A drone's GPS and compass unit must stand well above the motor currents in its hub, and this part carries it, 200 a year. It fits a 6.1 mm bore, 10 mm deep, in a foot on the hub and another in the head under the unit; the two mouths are 110 mm apart. An M3 grub screw stands 5 mm above the lower bore's floor, and another 6 mm below the upper one's.

Both screws sit on the forward side, and the compass must keep its heading when the mast is taken off and refitted. Head and unit weigh about 45 g, with their centre 130 mm above the foot, and the rotors turn at 75 Hz in hover.

Steel so near a compass would disturb it, so the mast is aluminium. A 6 mm rod of 7075 is sawn to 130 mm, which fills both bores.

The heading is held by two flats, each 5 mm long and 2.4 mm from the axis, under the grub screws. Both are milled on the same side in one setting, so head and foot stand in line once each screw is down on its flat. A screw can still bite on the round if the mast is turned too far, and it then stands 0.6 mm further out, so whoever refits the mast must feel for both flats before tightening. On a plain round rod the screws would bite wherever the unit happened to point.

As a cantilever the rod gives 3EI/L³ = 6.2 N/mm at the unit's centre. With some 49 g moving that is about 57 Hz, below the rotors' 75 Hz, so they pass through it on the way up to speed. The hub will lower it further, and it has to be checked on the first machine.

The model, in CadQuery:

```python
"""Mast."""

import cadquery as cq

MAST_D = 6
MAST_L = 130
MAST_GRIP = 10
MAST_FLAT = 2.4
MAST_FLAT_L = 5
MAST_FLAT_ZS = (MAST_GRIP / 2, MAST_L - MAST_GRIP / 2 - 1)

mast = cq.Workplane("XY").circle(MAST_D / 2).extrude(MAST_L)
for z in MAST_FLAT_ZS:
    flat = (
        cq.Workplane("XY")
        .box(MAST_D, MAST_D, MAST_FLAT_L, centered=(False, True, True))
        .translate((MAST_FLAT, 0, z))
    )
    mast = mast.cut(flat)

result = mast
```
